- Main body of a 20 x 40 mm servo. x, y from its middle, z from its base, mm.
- Panel: opening 40.5 x 20.5, face z 28.9, four 4.5 holes on 10 x 49.2.
- Covers: seams z 8.7 and 31.4; rebates 18.8 x 38.2 x 1.5, upper at y 0.3; M2 on 15 x 35 below, 15.3 x 35.3 above.
- Motor, y -9.7: can 16.9, front z 20, pilot 4 x 1.3, bell 16 x 2.8 with a flat 5.5 toward +y, M1.6 at x ±5.2.
- Above it: bush 4 x 2.3, top z 29.6, inside a turning hat of 7 bore.
- y -0.9: bush 4.5 x 3.5, top z 21.5; wheel 15.6 across, z 21.9 to 22.9.
- y 10: bearing 13 x 5, top z 21.5, 590 N; wheel 16.7 across.
- Boards: M1.6 at (±6.2, -0.6), z 3.5, and (±6.2, 10), z 11.1.
- Sheds 6 W; dust, splashes.
- 1,500 a year.

The motor and the lower seats set the gear centres, so they belong in one piece. I mill it from 6061-T6, which is light and conducts heat, from above and below, and anodise it. At 1,500 a year a casting die does not pay, since the seats would be machined anyway.

- Gear room and motor bore are 17 wide, which leaves 1.5 mm side walls, 1.2 at the outer grooves.
- A deck 1.5 thick parts motor and gears. The bell's flat leaves about 1 mm of metal beside the 4.5 bush.
- A 6.4 tower holds the upper bush inside the hat. One 4 mm bore takes motor pilot and bush, so they line up.
- The 15.6 wheel passes through a window of 16 diameter, 1.7 high.
- Each seam has a lip: a spigot of 18.76 locates the cover, and a neck of 18 leaves 0.4 for a sealing ring.
- Tabs are 2.5 thick, with their holes open outward.

CAD program (CadQuery, mm):

```python
"""Middle case."""

import math
import cadquery as cq

WIDTH, LENGTH, CORNER = 20, 40, 1
BOTTOM_SEAM = 8.7  # at the edge of the lowest groove
TOP_SEAM = 31.4
GROOVES, GROOVE_WIDTH, GROOVE_PITCH, GROOVE_DEPTH, GROOVE_R = 6, 1, 2.4, 0.3, 1.5
TAB_SPAN, TAB_THICK, TAB_R = 54.5, 2.5, 2
MOUNT_X, MOUNT_Y, MOUNT_D, MOUNT_SLOT = 10, 49.2, 4.5, 2.4  # standard servo mounting pattern
TOP_SCREWS, BOTTOM_SCREWS = (15.3, 35.3), (15, 35)
M1_6, M1_6_CLEAR = (1.6, 0.35), 1.8  # diameter and pitch
M2 = (2, 0.4)
CASE_HOLE, INNER_HOLE = (5.6, 6.8), (3.6, 4.2)  # tapped and drilled depth of the blind holes in the middle case
LEAD_IN = 0.3  # chamfer on seats
BEARING_PRESS = 0.005
OUTPUT_Y = 10
LAST_CENTRES, FAST_CENTRES = 10.9, 8.8
CENTRE_Y = OUTPUT_Y - LAST_CENTRES
MOTOR_Y = CENTRE_Y - FAST_CENTRES
ROOM_D, ROOM_CENTRES = 17, -2 * MOTOR_Y
GEAR_ROOM_Y = OUTPUT_Y - ROOM_CENTRES / 2
NECK_D, REBATE_D, SPIGOT_PLAY = 18, 18.8, 0.04
SPIGOT_HEIGHT = 0.8
LIP_HEIGHT = 1.45
REBATE_LEAD = 0.15
DECK_UNDER = 20
DECK_TOP = 21.5
TOWER_D, TOWER_TOP, TOWER_BORE = 6.4, 29.6, 4  # one reamed bore takes the motor's pilot below and a bush above
WINDOW_D, WINDOW_Z, WINDOW_HEIGHT = 16, 21.6, 1.7
POCKET_Y, POCKET_TOP, POCKET_R, WELL_STEP = 1.3, 15.7, 2.2, 0.1
POST_D, POST_X, POST_Y, LEDGE_D = 3.4, 6.2, -0.6, 3.6
LOWER_BEARING = (4, 13, 5)
LOWER_SEAT_D = LOWER_BEARING[1] - BEARING_PRESS
LOWER_RELIEF_D = 9.7
BUSH_D, BUSH_LENGTH = 4.5, 3.5  # the length under the flange, long enough to clamp the centre shaft
BUSH_ROOM = 0.3
MOTOR_D = 17
PILOT_L = 1.3
NOSE_D, NOSE_FLAT, NOSE_L = 16, 5.5, 2.7  # a flat on the front bell clocks the motor, and leaves the deck thick round its bush
MOTOR_SCREW_X = 5.2
BOARD_T = 1
MAIN_BOARD_Z = 2.5
MAIN_BOARD_TOP = MAIN_BOARD_Z + BOARD_T
HEADER_BAR = 2
SOCKET_H = 4.3
HEADER_GAP = 0.3
SENSOR_BOARD_Z = MAIN_BOARD_TOP + SOCKET_H + HEADER_GAP + HEADER_BAR
LEDGE_Z = SENSOR_BOARD_Z + BOARD_T


def corners(pitches):
    return [(sx * pitches[0] / 2, sy * pitches[1] / 2) for sx, sy in ((-1, -1), (1, -1), (1, 1), (-1, 1))]


MAIN_BOARD_SCREWS = [(side * POST_X, POST_Y) for side in (-1, 1)]
SENSOR_BOARD_SCREWS = [(side * POST_X, OUTPUT_Y) for side in (-1, 1)]
MOTOR_SCREWS = [(side * MOTOR_SCREW_X, MOTOR_Y) for side in (-1, 1)]


def level(z):
    return cq.Workplane("XY", origin=(0, 0, z))


def cylinders(d, z, height, places):
    return level(z).pushPoints(places).circle(d / 2).extrude(height)


def slot_block(d, z, height, y=0):
    return level(z).center(0, y).slot2D(ROOM_CENTRES + d, d, 90).extrude(height)


def pocket(z, height, inset=0):
    """The electronics pocket beside the motor, with sharp corners."""
    r, low, centre = ROOM_D / 2 - inset, POCKET_Y + inset, ROOM_CENTRES / 2
    return (
        level(z)
        .moveTo(-r, low)
        .lineTo(r, low)
        .lineTo(r, centre)
        .threePointArc((0, centre + r), (-r, centre))
        .close()
        .extrude(height)
    )


def turned(profile):
    """A solid of revolution about z, from its half section as (radius, z) points."""
    return cq.Workplane("XZ").polyline(profile).close().revolve(360, (0, 0), (0, 1))


def seat(d, depth, way=-1, lead=LEAD_IN):
    """The room of a flat-bottomed hole with a lead-in; its mouth is at z = 0 and it runs up (1) or down (-1)."""
    return turned([(0, 0), (d / 2 + lead, 0), (d / 2, way * lead), (d / 2, way * depth), (0, way * depth)])


def tapped(thread, depth, drill_depth, way=-1):
    """The room of a blind tapped hole, drilled with a 140 degree point."""
    d, pitch = thread
    lead = pitch / 4
    drill_r = (d - pitch) / 2
    point = drill_r * math.tan(math.radians(20))
    return turned([
        (0, 0),
        (d / 2 + lead, 0),
        (d / 2, way * lead),
        (d / 2, way * depth),
        (drill_r, way * depth),
        (drill_r, way * drill_depth),
        (0, way * (drill_depth + point)),
    ])


def rooms(room, z, places):
    """Copies of a room at height z, one at each (x, y)."""
    return level(z).pushPoints(places).eachpoint(lambda loc: room.val().moved(loc))


lip_face = BOTTOM_SEAM - LIP_HEIGHT

groove_floor = (
    level(BOTTOM_SEAM)
    .rect(WIDTH - 2 * GROOVE_DEPTH, LENGTH - 2 * GROOVE_DEPTH)
    .extrude(GROOVE_WIDTH)
    .edges("|Z")
    .fillet(GROOVE_R)
)
groove = level(BOTTOM_SEAM).rect(WIDTH + 1, LENGTH + 1).extrude(GROOVE_WIDTH).cut(groove_floor)

# carries the second gear over the motor pinion
tower = cylinders(TOWER_D, DECK_TOP, TOWER_TOP - DECK_TOP, [(0, MOTOR_Y)]).cut(
    cylinders(WINDOW_D, WINDOW_Z, WINDOW_HEIGHT, [(0, CENTRE_Y)])  # window for the first wheel
)

tab_z = TOP_SEAM - TAB_THICK
tabs = (
    level(tab_z)
    .rect(WIDTH, TAB_SPAN)
    .extrude(TAB_THICK)
    .edges("|Z")
    .fillet(TAB_R)
    .cut(level(tab_z).rarray(MOUNT_X, MOUNT_Y, 2, 2).circle(MOUNT_D / 2).extrude(TAB_THICK))
    .cut(level(tab_z).rarray(MOUNT_X, TAB_SPAN, 2, 2).rect(MOUNT_SLOT, TAB_SPAN - MOUNT_Y).extrude(TAB_THICK))
)

# the motor's front bell, with its flat toward the centre shaft
flat_x = math.sqrt((NOSE_D / 2) ** 2 - NOSE_FLAT**2)
nose = (
    cq.Workplane("XY", origin=(0, MOTOR_Y, DECK_UNDER))
    .moveTo(-flat_x, NOSE_FLAT)
    .threePointArc((0, -NOSE_D / 2), (flat_x, NOSE_FLAT))
    .close()
    .extrude(-NOSE_L)
    .edges("|Z")
    .fillet(POCKET_R)
)

# the pocket above the sensor board, between its two ledges
well = (
    pocket(LEDGE_Z, -1, POCKET_R + WELL_STEP)
    .cut(cylinders(LEDGE_D + 2 * POCKET_R, LEDGE_Z, -1, SENSOR_BOARD_SCREWS))
    .faces(">Z")
    .wires()
    .toPending()
    .offset2D(POCKET_R)
    .extrude(POCKET_TOP - LEDGE_Z, combine=False)
)

case = (
    level(BOTTOM_SEAM)
    .rect(WIDTH, LENGTH)
    .extrude(TOP_SEAM - BOTTOM_SEAM)
    .edges("|Z")
    .chamfer(CORNER)
    .union(tabs)
)
for k in range(GROOVES):
    case = case.cut(groove.translate((0, 0, k * GROOVE_PITCH)))

# a lip at each seam: a spigot that locates the cover, and a neck for the ring
for z, y, way in ((TOP_SEAM, GEAR_ROOM_Y, 1), (BOTTOM_SEAM, 0, -1)):
    case = case.union(slot_block(REBATE_D - SPIGOT_PLAY, z, way * SPIGOT_HEIGHT, y))
    case = case.union(slot_block(NECK_D, z, way * LIP_HEIGHT, y))

# gear deck
case = (
    case.cut(slot_block(ROOM_D, DECK_TOP, TOP_SEAM + LIP_HEIGHT - DECK_TOP, GEAR_ROOM_Y))
    .union(tower)
    .cut(rooms(seat(BUSH_D, BUSH_LENGTH + BUSH_ROOM), DECK_TOP, [(0, CENTRE_Y)]))
    .cut(rooms(seat(TOWER_BORE, TOWER_TOP - DECK_UNDER), TOWER_TOP, [(0, MOTOR_Y)]))
    .cut(rooms(seat(LOWER_SEAT_D, LOWER_BEARING[2]), DECK_TOP, [(0, OUTPUT_Y)]))
    .cut(cylinders(LOWER_RELIEF_D, POCKET_TOP, DECK_TOP - POCKET_TOP, [(0, OUTPUT_Y)]))
)

# motor bore
case = (
    case.cut(rooms(seat(MOTOR_D, DECK_UNDER - NOSE_L - lip_face, 1, REBATE_LEAD), lip_face, [(0, MOTOR_Y)]))
    .cut(nose)
    .cut(rooms(seat(TOWER_BORE, PILOT_L, 1), DECK_UNDER, [(0, MOTOR_Y)]))
    .cut(cylinders(M1_6_CLEAR, DECK_UNDER, DECK_TOP - DECK_UNDER, MOTOR_SCREWS))
)

# electronics pocket, ledges and posts
case = (
    case.cut(pocket(lip_face, LEDGE_Z - lip_face).edges("|Z and <Y").fillet(POCKET_R))
    .cut(well)
    .union(cylinders(POST_D, MAIN_BOARD_TOP, lip_face - MAIN_BOARD_TOP, MAIN_BOARD_SCREWS))
    .cut(rooms(tapped(M1_6, *INNER_HOLE, 1), MAIN_BOARD_TOP, MAIN_BOARD_SCREWS))
    .cut(rooms(tapped(M1_6, *INNER_HOLE, 1), LEDGE_Z, SENSOR_BOARD_SCREWS))
    .cut(rooms(tapped(M2, *CASE_HOLE, 1), BOTTOM_SEAM, corners(BOTTOM_SCREWS)))
    .cut(rooms(tapped(M2, *CASE_HOLE), TOP_SEAM, corners(TOP_SCREWS)))
)

result = case
```
